On each side of a drone's undercarriage two aluminium tubes, 15.875 mm outside with 0.9 mm walls and bare ends, run in line from the front and rear legs and meet halfway, 2 mm apart; this part joins them. In a hard landing the legs try to spread, and taken as hinged at the hull they pull on the joint with 563 N × 142 / 122 = 655 N. It hangs 258 mm above the ground in rain, mud and grass, from -20 to +40 °C, with payloads reaching to 28 mm from the tubes' axis, and 400 are wanted each year.

With a pull of 655 N and no need to come apart, adhesive is enough and needs no holes in the thin tubes at this joint. Each tube enters 9 mm into a 16.0 mm bore, which leaves a film of about 0.06 mm. The bond area is π × 16 × 9 = 450 mm², so the shear is about 1.5 MPa, low for a structural adhesive.

A 2 mm web in the middle stops both tubes and sets the gap. Its 13 mm hole leaves a ledge wider than the tube's wall, so a tube can't slip past.

The sleeve is 20 mm long and 24 mm across. Its ends taper to 19 mm over 4 mm, so that grass slides off.

It is turned from 6061-T6 bar and parted off, and the second seat is bored in a collet. Anodising protects it against wet ground.

The model, in CadQuery:

```python
"""Brace sleeve."""

import cadquery as cq

GLUE_GAP = 0.1
BRACE_D = 15.875
SLEEVE_D = 24
SLEEVE_L = 20
SLEEVE_STOP = 2


def half_section(points):
    """The section that a round piece is revolved from: points are (diameter, z)."""
    return cq.Workplane("XZ").polyline([(d / 2, z) for d, z in points]).close()


SLEEVE_BORE = round(BRACE_D + GLUE_GAP, 1)
SLEEVE_OUTSIDE = [(SLEEVE_D - 5, -SLEEVE_L / 2), (SLEEVE_D, 4 - SLEEVE_L / 2), (SLEEVE_D, SLEEVE_L / 2 - 4), (SLEEVE_D - 5, SLEEVE_L / 2)]
SLEEVE_SEAT = [(SLEEVE_BORE + 0.8, SLEEVE_L / 2), (SLEEVE_BORE, SLEEVE_L / 2 - 0.4), (SLEEVE_BORE, SLEEVE_STOP / 2), (SLEEVE_BORE - 3, SLEEVE_STOP / 2)]

sleeve = half_section(
    [*SLEEVE_OUTSIDE, *SLEEVE_SEAT, *((d, -z) for d, z in SLEEVE_SEAT[::-1])]
).revolve(360, (0, 0, 0), (0, 1, 0))

result = sleeve
```
